- Moves one side of a drawout circuit breaker 46 mm forward, out of its contacts, and back.
- Positions are y/z with the breaker connected: back from the cradle's front, up from its shelf.
- Guides: upper groove 4.4 mm wide, floor z 181.2, y 3–170; lower floor z 55.5, y 32–180.
- A 10 mm crank pin drives it, at 244/60.7; midway the pin rises to z 69.
- A fixed 14 mm sleeve at 236/164 ends the travel both ways.
- The breaker's rail runs alongside on 8 mm studs at z 114.5, y 82, 265 and 320. It slides 200 mm further forward and returns.
- The rail's latch, 4 mm thick, hooks down to z 138.5, its face at y 57.2.
- A 16 mm pin head at 82/156 travels with the rail.
- A fault pulls the latch forward with 3.5 kN.
- Room: 5.2 mm between rail and crank; behind y 285 only z 60–180, to y 340.
- 2,400 a year, indoors.

Everything this part does lies in one plane with 5.2 mm of room, so it is a flat plate: 4 mm S355, laser-cut and zinc-plated. Being flat, it fits either side.

Three slots do the work:
- An upright one, 10.1 mm wide, turns the crank pin's arc into straight travel. It is open below, as the pin's underside is only 0.2 mm above the plate's edge.
- A 14.1 mm one, 46 mm between its end centres, meets the fixed sleeve at both ends.
- An 8.2 mm one guides the rail's studs. Its mouth widens to 14 mm, because the front stud leaves it and must find its way back.

The latch hooks behind a lip with 4.5 mm of overlap: 3500 / (4.5 × 4) = 194 MPa in a fault, against a yield point of 355. Behind the lip a pocket, open to the front, clears the pin head.

The rear end narrows to z 64–179 to fit the space there.

The model, in FreeCAD:

```python
"""Carriage."""

import math

import FreeCAD as App
import Part
from FreeCAD import Vector


def polar(centre, radius, angle):
    return (centre[0] + radius * math.cos(math.radians(angle)),
            centre[1] + radius * math.sin(math.radians(angle)))


STROKE = 46
RAIL_T = 4
RAIL_FRONT = 48
RAIL_FOOT = 55.5
TRACK_Z, RAIL_STUD_Y = 114.5, (82, 265, 320)
STOP_SLEEVE = (236, 164)
LATCH_LIP = (57, 143)
LIP_FRONT = 32
CARRY_PINS = [(82, 156), (235, 156)]
CARRY_HEAD_D = 16
CROSS_SHAFT = (221, 33)
CRANK_R = 36
CRANK_LEAN = math.degrees(math.asin(STROKE / 2 / CRANK_R))
CRANK_PIN = polar(CROSS_SHAFT, CRANK_R, 90 - CRANK_LEAN)


def outline(x, corners):
    """A face at x through corners (y, z) or (y, z, radius)."""
    points = [Vector(x, c[0], c[1]) for c in corners]
    turns = []
    for i, corner in enumerate(corners):
        p = points[i]
        if len(corner) == 2:
            turns.append([p])
            continue
        radius = corner[2]
        back_dir = (points[i - 1] - p).normalize()
        next_dir = (points[(i + 1) % len(points)] - p).normalize()
        half = back_dir.getAngle(next_dir) / 2
        reach = radius / math.tan(half)
        inward = (back_dir + next_dir).normalize()
        turns.append([p + back_dir * reach,
                      p + inward * (radius / math.sin(half) - radius),
                      p + next_dir * reach])

    edges = []
    for i, turn in enumerate(turns):
        edges.append(Part.LineSegment(turns[i - 1][-1], turn[0]).toShape())
        if len(turn) == 3:
            edges.append(Part.Arc(*turn).toShape())
    return Part.Face(Part.Wire(edges))


def slot(width, a, b):
    """A slot through the plate with round ends, given by its two centres."""
    a, b = Vector(-RAIL_T, *a), Vector(-RAIL_T, *b)
    along = (b - a).normalize() * (width / 2)
    side = Vector(1, 0, 0).cross(along)
    wire = Part.Wire([
        Part.LineSegment(a + side, b + side).toShape(),
        Part.Arc(b + side, b + along, b - side).toShape(),
        Part.LineSegment(b - side, a - side).toShape(),
        Part.Arc(a - side, a - along, a + side).toShape(),
    ])
    return Part.Face(wire).extrude(Vector(2 * RAIL_T, 0, 0))


(lip, top), edge = LATCH_LIP, RAIL_FRONT + 1
back = CARRY_PINS[0][0] + CARRY_HEAD_D / 2 + 2
pocket = [(edge, top + 23), (back, top + 23, 3), (back, top - 5.5, 3), (lip, top - 5.5), (lip, top), (LIP_FRONT, top, 2), (LIP_FRONT, top - 13, 3),
          (edge, top - 18), (edge, TRACK_Z + 7), (edge + 20, TRACK_Z), (edge, TRACK_Z - 7)]
profile = outline(-RAIL_T / 2, [(edge, RAIL_FOOT), (262, RAIL_FOOT), (272, 64), (338, 64, 3), (338, 179, 3), (222, 179), (218, 181),
                                (edge, 181), *pocket, (edge, 100), (13, 100, 3), (13, 87, 3), (edge, 87)])
carriage = profile.extrude(Vector(RAIL_T, 0, 0))
carriage = carriage.cut(slot(8.2, (0, TRACK_Z), (RAIL_STUD_Y[-1] - 0.1, TRACK_Z)))
carriage = carriage.cut(slot(14.1, STOP_SLEEVE, (STOP_SLEEVE[0] + STROKE, STOP_SLEEVE[1])))
carriage = carriage.cut(slot(10.1, (CRANK_PIN[0], 50), (CRANK_PIN[0], CROSS_SHAFT[1] + CRANK_R + 1)))

result = carriage
Part.show(result)
```
